In a stereo viewer an upright divider runs from the lenses toward the card. This piece finishes its far end: it widens the screen between the two views and stops the sliding card holder.

- Datum: rail top, centreline.
- Divider end: 9 mm wide at the rail, 4 mm at its top, 53 mm up. It has 1.4 mm pilots, 14 mm deep, at 12 and 28 mm for 2 x 16 mm screws.
- Lens centres: 40 mm up, 32 mm each side.
- With the card at its normal 200 mm from the lenses, sight lines from each eye to its own picture pass about 11 mm from the centreline here and must stay open.
- Card holder: a bar that strikes the far face 2 to 4 mm up, pushed by a finger with a few newtons.
- Height available: 75 mm.
- Dry indoor use.
- 30,000 a year.

Width is the main choice. At 18 mm the piece reaches 9 mm each side: wider than the divider, yet 2 mm inside the sight lines that must stay open.

It stands on the rail, so the holder's bar meets it squarely near the bottom and the push goes straight into the divider's end. It rises 61 mm at the edges and 64 in the middle, under a shallow arc. That covers the end of the divider and carries the screen 11 mm above it.

Cherry 4.5 mm thick is enough, since the divider backs it. It also leaves 11.5 mm of each 16 mm screw in the divider, within the 14 mm pilots. The two holes are 2.2 mm, so the screws pull the post tight and don't thread into it. The outline and holes are routed from one face in a single setup, then varnished.

CAD program (FreeCAD, mm):

```python
"""End post, drawn lying flat: y is the height above the rail's top, and z runs from the far face (z = 0) to the divider."""

import FreeCAD as App
import Part
from FreeCAD import Vector

BODY_SCREW = (2, 16)
CLEAR = {2: 2.2, 2.5: 2.7}
POST_W, POST_T, POST_H, POST_RISE = 18, 4.5, 61, 3
POST_SCREW_Z = (12, 28)

sides = Part.makePolygon([
    Vector(-POST_W / 2, POST_H, 0),
    Vector(-POST_W / 2, 0, 0),
    Vector(POST_W / 2, 0, 0),
    Vector(POST_W / 2, POST_H, 0),
])
top = Part.Arc(
    Vector(POST_W / 2, POST_H, 0),
    Vector(0, POST_H + POST_RISE, 0),
    Vector(-POST_W / 2, POST_H, 0),
).toShape()
post = Part.Face(Part.Wire(sides.Edges + [top])).extrude(Vector(0, 0, POST_T))

for z in POST_SCREW_Z:
    post = post.cut(Part.makeCylinder(CLEAR[BODY_SCREW[0]] / 2, POST_T, Vector(0, z, 0)))

result = post
Part.show(result)
```
